This tube carries air in the third valve's loop of a horn, from a fixed tube that comes straight down to a slide tube that stands upright. Both neighbours take 14 mm tube with a 13 mm bore. The datum is the end of the fixed tube, where a ferrule laps 2.5 mm over this part.

The slide tube's axis lies 66.5 mm to the left and 18 mm toward the player. Its lower mouth is 36.5 mm above the datum, with a socket 7 mm deep. Pitch needs 140 to 150 mm of centre line. Below runs a horizontal tube, 17 mm across, from left to right; its axis is 46 mm below the datum and 5 mm behind it, and at least 2 mm must stay clear. Breath water collects inside. 600 a year.

The two upright ends are 68.9 mm apart, so a plain half circle would need a radius of 34.4 mm. It would start bending right at the ferrule and pass the tube below with under 2 mm to spare.

Instead I bend 165 degrees at 31 mm radius and let the rising leg lean 15 degrees outward. A second bend of 50 mm radius sets it upright again. The tube below is then cleared by 2.7 mm, and the centre line comes to 145 mm. All bends lie in one upright plane.

Annealed brass tube of 14 × 0.5 mm takes the 31 mm radius, 2.2 diameters, on a mandrel without creasing.

The slide end has nearly 17 mm of straight, ample for its 7 mm socket. The other end has only 1.5 mm. Over the last 1 mm of the ferrule's lap the bend departs by 1 / (2 × 31) = 0.016 mm, which the solder gap takes up.

CAD program (FreeCAD, mm):

```python
"""Third loop."""

import FreeCAD as App
import Part
from FreeCAD import Vector
from math import cos, hypot, radians, sin, tan

WALL = 0.5
TUBE_D = 14

VALVE_Y = 28
THIRD_Y = 10
TUBE_LAP = 7
THIRD, THIRD_R, THIRD_L = (53.5, THIRD_Y, 267), 17.5, 80


def foot(slide, across, length):
    """Where a fixed tube ends inside an outer slide tube."""
    x, y, z = slide
    return x + across, y, z + TUBE_LAP - length


LOOP_X, LOOP_JOINT_Z, LOOP_BOTTOM, LOOP_BEND, LOOP_SLANT = 102.5, 150.5, 118, 31, 15
KNEE_BEND = 50


def third_loop():
    """A U in the upright plane from the third upper tube to its slide; the rising leg leans by LOOP_SLANT."""
    end = foot(THIRD, -THIRD_R, THIRD_L)
    dx, dy = end[0] - LOOP_X, end[1] - VALVE_Y
    span = hypot(dx, dy)
    bottom, top = LOOP_BOTTOM - LOOP_JOINT_Z, end[2] - LOOP_JOINT_Z

    lean_x, lean_z = sin(radians(LOOP_SLANT)), cos(radians(LOOP_SLANT))
    bend_cut = LOOP_BEND * tan(radians(45 - LOOP_SLANT / 2))
    knee_cut = KNEE_BEND * tan(radians(LOOP_SLANT / 2))
    width = LOOP_BEND + bend_cut
    knee = bottom + (span - width) / tan(radians(LOOP_SLANT))

    def upright(along, z):
        return Vector(along * dx / span, along * dy / span, z)

    def on_arc(along, z, radius, angle):
        return upright(along + radius * cos(radians(angle)), z + radius * sin(radians(angle)))

    p0 = upright(0, 0)
    p1 = upright(0, bottom + LOOP_BEND)
    p2 = upright(LOOP_BEND, bottom)
    p3 = upright(width + bend_cut * lean_x, bottom + bend_cut * lean_z)
    p4 = upright(span - knee_cut * lean_x, knee - knee_cut * lean_z)
    p5 = upright(span, knee + knee_cut)
    p6 = upright(span, top)

    # a middle point for each arc
    m1 = on_arc(LOOP_BEND, bottom + LOOP_BEND, LOOP_BEND, 225)
    m2 = on_arc(LOOP_BEND, bottom + LOOP_BEND, LOOP_BEND, -45 - LOOP_SLANT / 2)
    m3 = on_arc(span - KNEE_BEND, knee + knee_cut, KNEE_BEND, -LOOP_SLANT / 2)

    curves = [
        Part.LineSegment(p0, p1),
        Part.Arc(p1, m1, p2),
        Part.Arc(p2, m2, p3),
        Part.LineSegment(p3, p4),
        Part.Arc(p4, m3, p5),
        Part.LineSegment(p5, p6),
    ]
    return Part.Wire([curve.toShape() for curve in curves])


THIRD_LOOP = third_loop()

outer = THIRD_LOOP.makePipeShell([Part.Wire(Part.makeCircle(TUBE_D / 2))], True, False)
inner = THIRD_LOOP.makePipeShell([Part.Wire(Part.makeCircle(TUBE_D / 2 - WALL))], True, False)

result = outer.cut(inner)
Part.show(result)
```
